- Keeps a pinion's shaft from sliding out of a worm gearbox's hollow output shaft.
- Hollow shaft: 25 mm bore, 40 mm outside. The washer bears on its end face and turns with it.
- Pinion shaft: ends 1 mm inside that face. It has two M5 threads, 6.5 mm either side of the axis.
- Load: the gears are spur gears and give no thrust. When the lifter tilts flat, the 1.6 kg pinion hangs from the washer.
- Room: it must not stand out beyond the hollow shaft's 40 mm.
- Fitters remove it to change the pinion.
- Quantity: 60 a year.

This is a light clamp, so a plain disc in S235 is enough. It is cut by laser from 4.76 mm plate, then tumbled to take off the burrs and zinc plated.

At 38 mm across, it covers a ring 6.5 mm wide on the hollow shaft's face and stays 1 mm inside its rim. Two 5.5 mm holes match the shaft's threads. Because the shaft ends 1 mm short of the face, the screws pull the pinion up against the far end of the hollow shaft before the washer could touch the shaft's own end. Two screws also stop the disc from turning on the shaft and working loose.

The part in FreeCAD (millimetres):

```python
"""Pinion washer."""

import FreeCAD as App
import Part
from FreeCAD import Vector

PLATE_5 = 4.76
CLEAR = {3: 3.4, 4: 4.5, 5: 5.5, 6: 6.6, 8: 9, 10: 11, 12: 13.5}
PINION_SCREW = 6.5


def disc(diameter, start, end, point=(0, 0)):
    x, y = point
    return Part.makeCylinder(diameter / 2, end - start, Vector(x, y, start))


def holes(diameter, thickness, points=((0, 0),)):
    return [disc(diameter, 0, thickness, point) for point in points]


washer = disc(38, 0, PLATE_5)
washer = washer.cut(holes(CLEAR[5], PLATE_5, [(0, -PINION_SCREW), (0, PINION_SCREW)]))

result = washer
Part.show(result)
```
